We need an upright wall for the electronics bay of a floor-cleaning robot, 4,000 a year. It joins a base plate, a shelf 204 mm above it and a front plate that leans back 10 degrees, and it carries two electronic units.

Datum: the line where the front plate's rear face meets the base plate's top. All three plates have slots of 24.3 × 6.3 mm. In base and shelf they are centred 64 and 159 mm behind the datum; in the front plate, 30 and 135 mm up its face. The base plate is 8 mm thick, the others 6 mm.

The units weigh up to 0.45 kg each. They take M4 screws on a 120 × 64 mm pattern, long side level, centred 113 mm back and 54 and 150 mm up. A cable bushing for a 24 mm hole sits 30 mm back, 40 mm up. The battery slides out sideways from 190 mm back. Allow 300 N down from the shelf. The bay is dry, but the floor below is wet.

The slots call for a 6 mm plate, and every feature lies in one plane, so it is laser-cut from S235 and needs no bend. After welding it is powder coated, with the M4 threads plugged.

Load doesn't govern: 300 N on the 150 mm top edge is 300 / (150 × 6) = 0.3 MPa. The thickness pays off in the threads instead. M4 cut straight into 6 mm gives eight full turns, so the eight unit screws need no nuts behind the wall.

Six tabs, 24 mm wide, set the base, the shelf and the 10 degree lean of the front plate without a separate gauge. They stand out 5 mm, so they end below the far face of each plate and leave a recess there.

The front edge follows the lean: the wall is 186 mm long at its foot and 150 mm at the top. The rear edge stops 4 mm short of the battery's path.

The model, in build123d:

```python
"""Side wall. Drawn in y (backward) and z (up), which lie along the model's x and y; the datum is at (-254, 200). Its tabs place the front plate (BULKHEAD) and the shelf."""

import math
from build123d import *

BASE_TOP = 192
X = Vector(1, 0, 0)
Y = Vector(0, 1, 0)
FRONT_TILT = 10  # degrees by which the front plate leans back
FRONT_PULL = (-Y).rotate(Axis.X, -FRONT_TILT)


def pattern(width, height, at=(0, 0)):
    return [(at[0] + i * width / 2, at[1] + j * height / 2) for i in (1, -1) for j in (1, -1)]


PLATE = 8
SHEET = 6
TAB = 24
TAB_HIGH = 5
DECK_FLOOR = BASE_TOP + PLATE  # top of the base plate
SHELF_Z = 404
BULKHEAD = Plane((0, -254, DECK_FLOOR), x_dir=X, z_dir=FRONT_PULL)
BULKHEAD_TABS = (30, 135)
SIDE_WALL_REAR = -68
WALL_TABS = (-190, -95)
CABLE_HOLE = 24
WALL_CABLE = (-224, 240)
UNIT_SCREWS = pattern(120, 64)
UNIT_AT = [(-141, 254), (-141, 350)]


def holes(points, d, at=(0, 0)):
    """Round holes for a sketch to lose."""
    return [Face(Wire.make_circle(d / 2, Plane((at[0] + p[0], at[1] + p[1], 0)))) for p in points]


def unit_holes(units, points, d):
    return [face for at in units for face in holes(points, d, at)]


def tabs(points, width=TAB, turn=0.0):
    """Tabs for a sketch to gain; each stands on its edge at a point."""
    return [Pos(*p) * Rot(0, 0, turn) * Face(Wire.make_rect(width, 2 * TAB_HIGH)) for p in points]


foot = BULKHEAD.origin.Y
head = foot + (SHELF_Z - DECK_FLOOR) * math.tan(math.radians(FRONT_TILT))
with BuildPart() as part:
    with BuildSketch():
        Polygon((foot, DECK_FLOOR), (SIDE_WALL_REAR, DECK_FLOOR), (SIDE_WALL_REAR, SHELF_Z), (head, SHELF_Z), align=None)
        add(tabs([(y, z) for y in WALL_TABS for z in (DECK_FLOOR, SHELF_Z)]) + tabs([tuple(BULKHEAD.from_local_coords((0, up, 0)))[1:] for up in BULKHEAD_TABS], turn=90 - FRONT_TILT))
        add(unit_holes(UNIT_AT, UNIT_SCREWS, 4) + holes([WALL_CABLE], CABLE_HOLE), mode=Mode.SUBTRACT)
    extrude(amount=SHEET)

result = part.part
```
